Pallet hooks on a gripper swing on a shaft, pushed by an air cylinder of 40 mm bore at 6 bar. The hook levers are 8 mm aluminium and end 90 mm from the shaft, but the cylinder must act at 124 mm. We need the arm that bridges this.

Measure from the shaft's axis, along the arm. It lies flat on the lever's inner face, where the lever has a 9 mm clearance hole at 62 and an 8 mm dowel hole at 42. In the same layer, the shaft's hub reaches out to a radius of 29. At 124 an M8 screw holds the cylinder's eye, whose centre stands 40 mm off the arm's outer face. Behind the arm, on the inner side, more than 40 mm are free.

All four levers get the same arm, though only two take a cylinder. That makes 1,600 a year.

The cylinder pushes with 0.6 × 1,257 mm² = 754 N, and what matters is that it acts well off to the side. From the arm's middle the lever is 44 mm, so the plate must take 33 N m. Across an 8 mm hole the section is 44 wide and 8 thick, and sees about 71 MPa if all of that bends it the weak way, which S235 bears easily.

Steel also suits the threads. Nuts would have room on the inner side, but someone would have to hold them there, so both M8 screws hold in the arm itself, and 8 mm of steel gives them a full diameter of thread.

The dowel hole at 42 is reamed, so the dowel fits closely and helps the screw at 62 to hold the arm in line with the lever. The arm starts at 30.5, which leaves 1.5 mm to the hub, and ends at 150, 26 beyond the cylinder's screw.

It is a laser-cut rectangle with 5 mm corners, drilled in a jig and zinc plated.

The part in build123d (millimetres):

```python
"""Drive arm."""

import math
from collections import namedtuple
from build123d import *

PITCH = {3: 0.5, 4: 0.7, 5: 0.8, 6: 1, 8: 1.25, 10: 1.5, 12: 1.75, 16: 2, 20: 2.5, 24: 3}
TAP_DRILL = {3: 2.5, 4: 3.3, 5: 4.2, 6: 5, 8: 6.8, 10: 8.5, 12: 10.2, 16: 14, 20: 17.5, 24: 21}
HOOK_PLATE = 8
HOOK_CRANK = 124
HOOK_BOLT = 62
X, Y, Z = Vector(1, 0, 0), Vector(0, 1, 0), Vector(0, 0, 1)


def closed(arcs):
    """A face from arcs (start, middle, end) or corners (point,), joined by straight lines."""
    edges = []
    for this, following in zip(arcs, arcs[1:] + arcs[:1]):
        if len(this) == 3:
            edges.append(Edge.make_three_point_arc(*this))
        if (following[0] - this[-1]).length > 1e-6:
            edges.append(Edge.make_line(this[-1], following[0]))
    face = Face(Wire(edges))
    return face if face.normal_at().Z > 0 else closed([arc[::-1] for arc in arcs[::-1]])


def outline(*corners):
    """A face through corners (u, v) or (u, v, radius)."""
    points, arcs = [Vector(*c[:2]) for c in corners], []
    for k, (corner, p) in enumerate(zip(corners, points)):
        if len(corner) < 3:
            arcs.append((p,))
            continue
        a, b = (points[k - 1] - p).normalized(), (points[(k + 1) % len(points)] - p).normalized()
        r, half = corner[2], math.acos(a.dot(b)) / 2
        arcs.append((p + a * (r / math.tan(half)), p + (a + b).normalized() * (r / math.sin(half) - r), p + b * (r / math.tan(half))))
    return closed(arcs)


def oblong(u0, u1, v0, v1, r=0):
    return outline(*[(u, v, r) if r else (u, v) for u, v in ((u0, v0), (u1, v0), (u1, v1), (u0, v1))])


def turned(*corners):
    """A solid about z from its half section (radius, z) or (radius, z, corner radius)."""
    return Solid.revolve(outline(*corners).moved(Rot(90, 0, 0)), 360, Axis.Z)


def facing(at, out, across=None):
    """The place whose z points along out."""
    out = Vector(out)
    return Plane(Vector(at), x_dir=across or (X if abs(out.X) < 1e-6 else Z.cross(out)), z_dir=out).location


Seat = namedtuple("Seat", "at out d depth core lead keep", defaults=(0, 0, 0))
Flat = namedtuple("Flat", "at out face depth")
Drill = namedtuple("Drill", "at out d depth tap thread ream sink", defaults=(0, 0, False, 0))


def reamed(at, out, d, depth):
    return Drill(Vector(at), out, d, depth, ream=True)


def tapped(at, out, size, thread):
    return Drill(Vector(at), out, TAP_DRILL[size], thread + 3 * PITCH[size], size, thread)


def cutter(feature):
    if isinstance(feature, Flat):
        return Solid.extrude(feature.face, Z * feature.depth).moved(facing(feature.at, feature.out))
    r, deep = feature.d / 2, feature.depth
    if isinstance(feature, Seat) and feature.keep:
        k = feature.keep / 2
        mouth = [(k - feature.lead - 0.5, deep + 0.5), (k, deep - feature.lead)] if feature.lead else [(k, deep + 0.5)]
        return turned((k, 0), (r, 0), (r, deep + 0.5), *mouth).moved(facing(feature.at, feature.out))
    if isinstance(feature, Seat):
        mouth = [(r, deep - feature.lead), (r + feature.lead + 0.5, deep + 0.5), (0, deep + 0.5)] if feature.lead else [(r, deep), (0, deep)]
        return turned((0, 0), (r, 0), *mouth).moved(facing(feature.at, feature.out))
    deep += 2 * feature.ream
    wall = [(r, -feature.thread), (feature.tap / 2, -feature.thread), (feature.tap / 2, 0.5)] if feature.tap else [(r, 0.5)]
    if feature.sink:
        wall = [(r, r - feature.sink / 2), (feature.sink / 2 + 0.5, 0.5)]
    return turned((0, -deep - 0.6 * r), (r, -deep), *wall, (0, 0.5)).moved(facing(feature.at, feature.out))


def cut(*solids):
    """Takes the solids out of the part that is being built; those that lie apart go together."""
    left = [(solid, solid.bounding_box(optimal=False)) for solid in solids]
    while left:
        batch, rest = [], []
        for solid, box in left:
            (rest if any(box.overlaps(other) for _, other in batch) else batch).append((solid, box))
        add([solid for solid, _ in batch], mode=Mode.SUBTRACT)
        left = rest


def machine(*lists):
    """Takes milled and drilled features out of the part that is being built."""
    for features in lists:
        if all(isinstance(f, Drill) for f in features):
            add([cutter(f) for f in features], mode=Mode.SUBTRACT)
        else:
            cut(*map(cutter, features))


Blank = namedtuple("Blank", "face t bends holes", defaults=((), ()))
BEND, K_FACTOR = 1.5, 0.43


def allowance(t, angle):
    return math.radians(abs(angle)) * (BEND + K_FACTOR) * t


def bend_centre(t, start, angle):
    return Vector(start, 0, t + BEND * t if angle > 0 else -BEND * t)


def legs_of(blank):
    """For each leg: where it begins in the flat, and the place that the folds give the flat there."""
    legs = [(-5000, Location())]
    for start, angle in blank.bends:
        centre, done = bend_centre(blank.t, start, angle), start + allowance(blank.t, angle)
        legs.append((done, legs[-1][1] * Pos(centre) * Rot(0, -angle, 0) * Pos(-done, 0, -centre.Z)))
    return legs


DRIVE_ARM = Blank(oblong(30.5, HOOK_CRANK + 26, -26, 26, 5), HOOK_PLATE,
                  holes=[tapped((HOOK_CRANK, 0, HOOK_PLATE), Z, 8, 11), tapped((HOOK_BOLT, 0, HOOK_PLATE), Z, 8, 11), reamed((HOOK_BOLT - 20, 0, HOOK_PLATE), Z, 8, 9)])
blank = DRIVE_ARM

t, box = blank.t, blank.face.bounding_box()
with BuildPart() as part:
    for (done, place), (start, angle) in zip(legs_of(blank), [*blank.bends, (5000, 0)]):
        extrude((blank.face & oblong(done, start, -5000, 5000)).moved(place), t, dir=Plane(place).z_dir)
        if angle:
            edge = oblong(box.min.Y, box.max.Y, 0, t).moved(facing(X * start, X, Y))
            add(Solid.revolve(edge, abs(angle), Axis(bend_centre(t, start, angle), Y * -math.copysign(1, angle))).moved(place))
    if blank.holes:
        machine(blank.holes)

result = part.part
```
